The rotating outer shell of a drone's lift motor ties a magnet ring to the shaft and covers the windings. Heights are from the ring's lower edge. The ring is Ø133.9 mm outside, 28 mm high, 445 g, and is bonded in. The windings reach 31.5 mm up, out to a radius of 58 mm. The shaft's Ø48 mm flange has its upper face at 35 mm, with a Ø20 mm spigot and four M5 threads on a 36 mm circle. The propeller's Ø52 mm hub is bolted down on top, through the shell. Two Ø6 mm index magnets are bonded under the top at 29 mm radius. A fixed pod surrounds the shell up to 7 mm, with an inside radius of 73.5 mm. The motor turns at up to 4,800 rpm with 30 N m, gets hot, and works in rain. Each aircraft has four, so 160 a year.

Everything here is round and must run true at 4,800 rpm, so the shell is turned from 7075-T6, with ring seat and spigot bore on one axis.

The side wall is 3 mm, which makes it Ø140 and leaves 3.5 mm to the pod. If the wall alone had to hold the 445 g ring, the hoop pull would be about 1.2 kN, or 13 MPa. A step above the ring stops it at the right height.

The top is 4 mm thick and is clamped between flange and propeller. Eight Ø16 vents at 42 mm radius let heat out. The 136 mm of metal left between them carries 30 N m at 1.3 MPa. They begin at 34 mm, outside the index magnets. Rain can enter by them, so the pod has to drain.

The outer corner is rounded to 14 mm, and a chamfer inside keeps at least 3.4 mm of wall behind it. At the top of the ring's seat 2.6 mm remain.

The model, in CadQuery:

```python
"""Bell. The magnet ring's lower edge is at z = 31, and z points up to the propeller."""

import cadquery as cq

CLEAR = {3: 3.4, 4: 4.5, 5: 5.5, 6: 6.6, 8: 9, 12: 12.2}  # thread: its clearance hole; that for M12 is a close one
STATOR_Z = (31, 59)
BELL_R, BELL_Z, BELL_ROUND, BELL_BORE, BELL_TOP_T, BELL_VENT_R = 70, (30, 70), 14, 134, 4, 42
SPIGOT_D = 20
ROTOR_PCD = 36

BELL_CEILING = BELL_Z[1] - BELL_TOP_T
BELL = [(SPIGOT_D / 2, BELL_Z[1]), (SPIGOT_D / 2, BELL_CEILING), (59.5, BELL_CEILING), (62.5, BELL_CEILING - 3), (62.5, STATOR_Z[1]), (BELL_BORE / 2, STATOR_Z[1]), (BELL_BORE / 2, BELL_Z[0] + 0.5),
        (BELL_BORE / 2 + 0.5, BELL_Z[0]), (BELL_R, BELL_Z[0]), (BELL_R, BELL_Z[1])]

piece = (
    cq.Workplane("XZ")
    .polyline(BELL)
    .close()
    .revolve(360, (0, 0), (0, 1))
    .faces(">Z")
    .edges(cq.selectors.RadiusNthSelector(-1))
    .fillet(BELL_ROUND)
)

top = cq.Workplane("XY", origin=(0, 0, BELL_Z[1]))
piece = piece.copyWorkplane(top).polarArray(ROTOR_PCD / 2, 45, 360, 4).hole(CLEAR[5])
piece = piece.copyWorkplane(top).polarArray(BELL_VENT_R, 22.5, 360, 8).hole(16)

result = piece
```
